A drone's arm slides in a fixed aluminium guide tube, 35 mm outside with a 1.5 mm wall and a slot along its top, and this piece is the lower half of a seat that holds the tube to the frame. Measured from the tube's axis, the upper half meets it at axis height, and a 2 mm frame plate lies 22 mm below. Two M3 x 30 bolts come down through the 22 mm high upper half, 22 mm to each side; two M3 x 8 screws come up through the plate on the same lines. At some seats a 3 mm dowel stands upright under the axis and clocks the tube. Rotor lift loads a seat with up to 540 N upward or 430 N downward, inside a closed hull. The plate offers 62 mm across the tube and 26 mm along it; 480 pieces are needed a year.

The seat must hold a thin slotted tube without squeezing it. So the half bore is 35.2 mm, which leaves 0.1 mm all round for adhesive, and the halves close solid on each other.

I mill it from 6061-T6 flat bar, 52 x 22 x 14 mm. The width leaves 2.9 mm between each M3 thread and the bore, and 2.5 mm outside it.

Bolt and screw share one line, so each hole is drilled right through and tapped 9 mm deep from both ends. The bolt reaches 8 mm in and the screw 6 mm, so they never meet. Under the bore 4.4 mm of metal remains, and the dowel's reamed hole goes through it. Every piece gets that hole, so one part serves all seats.

CAD program (CadQuery, mm):

```python
"""Lower cradle. Drilled through, and tapped from both sides; the dowel stands in its middle."""

import cadquery as cq

CRADLE_W = 52
CRADLE_H = 22
CRADLE_T = 14
CRADLE_BOLT_Y = 22
GUIDE_D = 35
DOWEL_D = 3
GUIDE_GLUE = 0.2
PITCH = {2.5: 0.45, 3: 0.5, 4: 0.7, 5: 0.8}

CRADLE_THREAD = 9


def cradle_half():
    """The guide runs along z, and the back, at +y, lies on a frame plate. The halves close solid and are bonded: a squeeze would shut the guide's slot."""
    guide = cq.Workplane("XY").circle((GUIDE_D + GUIDE_GLUE) / 2).extrude(CRADLE_T, both=True)
    return cq.Workplane("XY").box(CRADLE_W, CRADLE_H, CRADLE_T, centered=(True, False, True)).cut(guide)


back = cq.Workplane("ZX", origin=(0, CRADLE_H, 0))
front = cq.Workplane("XZ")

result = (
    cradle_half()
    .copyWorkplane(back)
    .pushPoints([(0, s * CRADLE_BOLT_Y) for s in (-1, 1)])
    .cboreHole(3 - PITCH[3], 3, CRADLE_THREAD)
    .copyWorkplane(front)
    .pushPoints([(s * CRADLE_BOLT_Y, 0) for s in (-1, 1)])
    .hole(3, CRADLE_THREAD)
    .copyWorkplane(back)
    .pushPoints([(0, 0)])
    .hole(DOWEL_D)
)
```
